- Pushes shoes and loose objects away from the right drive wheel when a robot reverses.
- Datum: the floor under the drive axle; distances are rearward, and to the right of the centre line.
- Wheel: 270 mm across, from 293 to 353 right; its tyre ends 135 rearward.
- Fixing: underside of the floor plate, 274 high, with two M6 threads 306 rearward, at 283 and 307 right.
- A castor sweeps 134 mm round a point 465 rearward and 250 right.
- Keep at least 50 mm above the floor, for sills.
- Load: 444 N at the lower end, the drive's rated push against something fixed.
- One needed a year.

One strip of S235, 81 mm wide and 8 mm thick, is cut by laser and folded once into an L. The short leg lies under the floor plate on two M6 screws. The long one hangs 222 mm down, 129 mm behind the tyre, and ends 52 mm above the floor.

The bend has a 12 mm inside radius, one and a half times the thickness, so the steel does not crack. It is also where the load is worst: 444 N × 218 mm on a section modulus of 864 mm³ gives 112 MPa, under the 235 MPa yield. The outer 36 mm has no screw of its own, but even the inner 45 mm alone, with 480 mm³, would carry the load at 202 MPa. A harder shove at the drive's peak, 1037 N, gives 262 MPa and would bend the strip, and it is then replaced.

It covers the wheel's whole width: it reaches from 272.5 to 353.5 right, and stops 6.5 mm short of the bumper's tube. A strip 45 mm wide over the same screws would leave the outer 36 mm of the tyre free to run over a shoe, and with a long leg 20 mm shorter a toe lower than 72 mm would slip under. It is still a deflector and not a full guard: anything lower than 52 mm passes under, so feet must be kept clear of the wheel.

The model, in CadQuery:

```python
"""Wheel guard, drawn upside down: Z runs down from the underside of the floor plate, X rearward and Y to the left.

The origin lies 268 rearward of the drive axle and 295 right of the centre line, in the middle of the long leg's thickness; the screws stand 12 to either side of it.
"""

import cadquery as cq

width = 81
shift = -18  # shifted outward from the screws, to cover the whole tyre
drop = 222
foot = 54
t = 8
r = 12
pitch = 24
screw = 38
CLEAR = {6: 6.6}

GUARD_SCREWS = [(screw, s * pitch / 2) for s in (-1, 1)]

# The bent sheet: r is the inside radius
guard = (
    cq.Workplane("XZ", origin=(0, shift, 0))
    .polyline([(-t / 2, 0), (foot, 0), (foot, t), (t / 2, t), (t / 2, drop), (-t / 2, drop)])
    .close()
    .extrude(width / 2, both=True)
    .edges(cq.selectors.NearestToPointSelector((t / 2, shift, t)))
    .fillet(r)
    .edges(cq.selectors.NearestToPointSelector((-t / 2, shift, 0)))
    .fillet(r + t)
)

screw_holes = cq.Workplane("XY").pushPoints(GUARD_SCREWS).circle(CLEAR[6] / 2).extrude(t)

result = guard.cut(screw_holes)
```
